This part joins an M6 threaded rod to a syringe plunger, so that the rod can push and also pull back. Datum: the rod's axis, vertical.

The plunger's thumb pad is 30 mm across and 2.6 mm thick, on a stem up to 16 mm wide. It slides in from the front by hand. A knurled nut on the rod, 24 × 5 mm, then clamps it from above and passes on the thrust; it needs 1 mm of lift.

Fixed strips on both sides have faces at x = ±25, with grooves 8 mm wide and 3 mm deep. Use them to stop the rod turning: 0.26 N m.

Travel is 110 mm, between brackets below (outside x = ±16) and a plate 123.1 mm above them. The plate has a recess 35 mm across and 4.5 mm deep, then an 18 mm bore; a turning nut starts 12 mm above its underside. Either stop may see 410 N.

Front and back walls are at y = ±13, each with an upright channel in the middle, 34 mm wide and 4 mm deep, which lets the thumb pad pass. A 4 mm magnet must pass close to the left strip. Fifty a year.

Travel sets the body's height between its stops: 123.1 − 110 = 13.1 mm. That is too little for both the clamp space and a decent thread, so the middle rises into the plate's recess as a bridge 3.5 mm high, and into its bore as a 14 mm boss, 4 mm high. This leaves 9 mm of M6 thread above the clamp space and room for a thin lock nut.

I mill it from acetal, which slides well in the strips. Two tongues, 7.8 mm wide, run in the 8 mm grooves. They share the torque at about 26 mm from the axis, so each sees 5 N. Their roots have a 2.5 mm radius.

The pad slides into a T-slot, 32 × 3.6 mm, above lips 3 mm thick with an 18 mm gap for the stem. The slot's front has a 1.5 mm lead-in for the hand. A window 25 mm wide above it holds the knurled nut. Once the nut clamps the pad on the lips, pulling back has no lost motion between rod and plunger.

The magnet presses into a blind seat at x = −23.5.

The model, in build123d:

```python
"""Pusher. Its tongues keep the rod from turning. A thumb nut on the rod's end, in its window, clamps the syringe's thumb pad on the lips of its T-slot."""

from build123d import *

HAND_LEAD_IN = 1.5
HEAD_W = 76
PANEL_Z = (247, 490)
STRIP_X = 25
STRIP_GROOVE = (8, 3)
E_RANGE = (-55, 55)
BARREL_Z = (237, 361)
PISTON_Z = BARREL_Z[0] + 3.5 - E_RANGE[0]
PLUNGER_L = 132
THUMB_D = 30
THUMB_T = 2.6
THUMB_NUT, THUMB_NUT_LIFT = (24, 5), 1  # it clamps the thumb pad on the pusher's lips
PUSHER_D, PUSHER_LIP, PUSHER_NECK = 20, 3, 18
PUSHER_SLOT, PUSHER_WINDOW = (THUMB_D + 2, THUMB_T + THUMB_NUT_LIFT), (THUMB_NUT[0] + 1, THUMB_T + THUMB_NUT_LIFT + THUMB_NUT[1])
PUSHER_Z = PISTON_Z + PLUNGER_L - THUMB_T - PUSHER_LIP
PUSHER_H = PANEL_Z[1] - E_RANGE[1] - PUSHER_Z  # its wings stop on the plate above and on the brackets below
PUSHER_BRIDGE, PUSHER_BOSS = (34, 3.5), (14, 4)  # across and high, one on the other
PUSHER_TOP = PUSHER_H + PUSHER_BRIDGE[1] + PUSHER_BOSS[1]
TONGUE_R, TONGUE_PLAY = 2.5, (0.6, 0.2)  # at its root; at its tip, across it
ROD_D = 6
MAGNET_X = -23.5
MAGNET_SEAT = (3.9, 4.2)
LOW = (Align.CENTER, Align.CENTER, Align.MIN)
HIGH = (Align.CENTER, Align.CENTER, Align.MAX)
UP = (0, 0, 1)
RIGHT = (1, 0, 0)
REAR = (0, 1, 0)


def at(point, way=UP, x=None):
    """A place whose z axis points that way."""
    return Plane(point, x_dir=x or (REAR if way[0] else RIGHT), z_dir=way).location


def brick(x, y, z, mode=Mode.ADD):
    """A box between two values on each axis."""
    with Locations((sum(x) / 2, sum(y) / 2, sum(z) / 2)):
        Box(abs(x[1] - x[0]), abs(y[1] - y[0]), abs(z[1] - z[0]), mode=mode)


def both(size):
    return (-size / 2, size / 2)


def holes(points, way, d, depth):
    """Holes that start at these points, in a face that looks that way."""
    with Locations(*(at(p, way) for p in points)):
        Cylinder(d / 2, depth, align=HIGH, mode=Mode.SUBTRACT)


(wide, high), bridge = PUSHER_SLOT, PUSHER_H + PUSHER_BRIDGE[1]
with BuildPart() as pusher:
    with BuildSketch() as outline:
        Rectangle(2 * (STRIP_X - TONGUE_R), PUSHER_D)
        Rectangle(2 * (STRIP_X + STRIP_GROOVE[1] - TONGUE_PLAY[0]), STRIP_GROOVE[0] - TONGUE_PLAY[1])
        fillet(outline.vertices().sort_by_distance((0, 0, 0))[:4], TONGUE_R)
    extrude(amount=PUSHER_H)
    with BuildSketch(Plane.XY.offset(PUSHER_H)):
        Circle(PUSHER_BRIDGE[0] / 2)
        Rectangle(HEAD_W, PUSHER_D, mode=Mode.INTERSECT)
    extrude(amount=PUSHER_BRIDGE[1])
    with Locations((0, 0, bridge)):
        Cylinder(PUSHER_BOSS[0] / 2, PUSHER_BOSS[1], align=LOW)
    brick(both(PUSHER_NECK), both(PUSHER_D), (0, PUSHER_LIP), Mode.SUBTRACT)
    for across, up in (PUSHER_SLOT, PUSHER_WINDOW):
        brick(both(across), both(PUSHER_D), (PUSHER_LIP, PUSHER_LIP + up), Mode.SUBTRACT)
    with BuildSketch(Plane.XZ.offset(PUSHER_D / 2)):
        with Locations((0, PUSHER_LIP + high / 2)):
            SlotCenterToCenter(wide - high, high + 2 * HAND_LEAD_IN)
    extrude(amount=-HAND_LEAD_IN, taper=45, mode=Mode.SUBTRACT)
    holes([(0, 0, PUSHER_TOP)], UP, ROD_D, PUSHER_TOP)
    holes([(MAGNET_X, 0, PUSHER_H)], UP, *MAGNET_SEAT)

result = pusher.part
```
